High-pressure water leaves the gantry's deck through a swivel elbow and a springy steel tube that follows the cutting head. This post holds the elbow up. It stands on an 8 mm foot plate, 100 x 90 mm; from that plate's top, the elbow's seat must be 150 mm high. The elbow has a 38 mm square base with an M10 stud 15 mm long, and the tube leaves it 58 mm above the seat, pulling sideways with up to 100 N in any direction as the head moves. Spray reaches it. One per machine, 12 a year.

The pull turns with the moving head, so the post needs the same strength both ways. A 30 mm square bar of S235 gives that and offers flat sides to weld to the foot plate.

At the foot the moment is 100 x (150 + 58) = 20,800 N·mm. Over a section modulus of 30³ / 6 = 4,500 mm³ that is under 5 N/mm² for a pull square to a side. A pull across the corners has only 4,500 / √2 = 3,180 mm³ against it and makes 6.5 N/mm², the most that the bar sees, so stiffness and fatigue are no worry.

The bar also gives the stud solid metal to screw into. The M10 hole is 22 mm deep for a 15 mm stud, so the elbow seats on its base before the stud bottoms. Sawing to 150 mm, drilling and tapping is all the work; it is painted after welding.

CAD program (FreeCAD, mm):

```python
"""Whip post."""

import FreeCAD as App
import Part
from FreeCAD import Vector

post = Part.makeBox(30, 30, 150, Vector(-15, -15, 0))
hole = Part.makeCylinder(10 / 2, 150 - 128, Vector(0, 0, 128))

result = post.cut(hole)
Part.show(result)
```
